Mounting plate for a half-rack controller: it joins the case to the rack. All positions are from the plate's middle.

In front of it is the rack technician, behind it the rack's corner tabs, with M4 threads at (±99, ±60.325). The space is 222 wide and 133 high. The case's front wall lies flat against the back of the plate and has M3 threads at (±86, ±45). They take small-head countersunk screws, 5 mm across the head. A fascia, 182 x 126, lies flat on the front; its M3 studs at (±86, ±28) pass through to the front wall. A keyboard assembly fixed behind the fascia, 156 x 78, has to pass through the middle.

A shelf carries the weight. Pushing a plug in at the back can put 60 N on one rack screw, straight forward. Make 1,500 a year, to stand wiping with alcohol.

A flat plate does this job: 2 mm aluminium, 210 x 130 mm, punched, countersunk and powder coated.

The rack screw is 20 mm from the nearest case screw, so 60 N gives 1,200 N·mm in the corner. The section there is about 50 mm wide, net of the hole, and the stress is 1,200 / (50 x 2² / 6) = 36 MPa, well inside what 5052-H32 carries.

The four case screws lie under the fascia, so they are countersunk. A 2 mm sheet leaves 0.9 mm of straight hole below the cone. The rack holes are 4.5 mm and stay outside the fascia, where a screwdriver reaches them. The window is 160 x 82 mm, which gives the keyboard 2 mm all round.

CAD program (build123d, mm):

```python
"""Front panel."""

from itertools import product as grid
from build123d import *

CLEAR = {2.5: 2.7, 3: 3.4, 4: 4.5}  # holes by thread size
COUNTERSINK = 5.6
PANEL = (210, 130)
PLATE = 2
RACK_ROWS = 120.65  # EIA-310: the outer holes of 3U
RACK_HOLES = list(grid((-99, 99), (-RACK_ROWS / 2, RACK_ROWS / 2)))
PANEL_WINDOW = (160, 82)
PANEL_SCREWS, FASCIA_STUDS = list(grid((-86, 86), (-45, 45))), list(grid((-86, 86), (-28, 28)))
CUT = Mode.SUBTRACT
FRONT_HOLES = [(CLEAR[4], RACK_HOLES), (CLEAR[3], FASCIA_STUDS)]


def pad(sides, z0, z1, at=((0, 0),), plane=Plane.XY, radius=0, mode=Mode.ADD):
    """Rectangles, extruded from z0 to z1 over a plane."""
    with BuildSketch(plane.offset(z0)) as sketch, Locations(*at):
        RectangleRounded(*sides, radius) if radius else Rectangle(*sides)
    extrude(sketch.sketch, z1 - z0, mode=mode)


def boss(diameter, z0, z1, at=((0, 0),), plane=Plane.XY, mode=Mode.ADD):
    """Circles, extruded from z0 to z1 over a plane."""
    with BuildSketch(plane.offset(z0)) as sketch, Locations(*at):
        Circle(diameter / 2)
    extrude(sketch.sketch, z1 - z0, mode=mode)


def pierce(holes, z0, z1, plane=Plane.XY):
    for diameter, points in holes:
        boss(diameter, z0, z1, points, plane, CUT)


def seats(points, z, plane=Plane.XY, flip=False):
    """Places at height z over a plane, looking along its normal or against it."""
    return [plane.location * Pos(*point, z) * Rot(180 * flip, 0, 0) for point in points]


with BuildPart() as part:
    pad(PANEL, 0, PLATE)
    pad(PANEL_WINDOW, 0, PLATE, mode=CUT)
    pierce(FRONT_HOLES, 0, PLATE)
    with Locations(*seats(PANEL_SCREWS, PLATE)):
        CounterSinkHole(CLEAR[3] / 2, COUNTERSINK / 2, PLATE, 90)

result = part.part
```
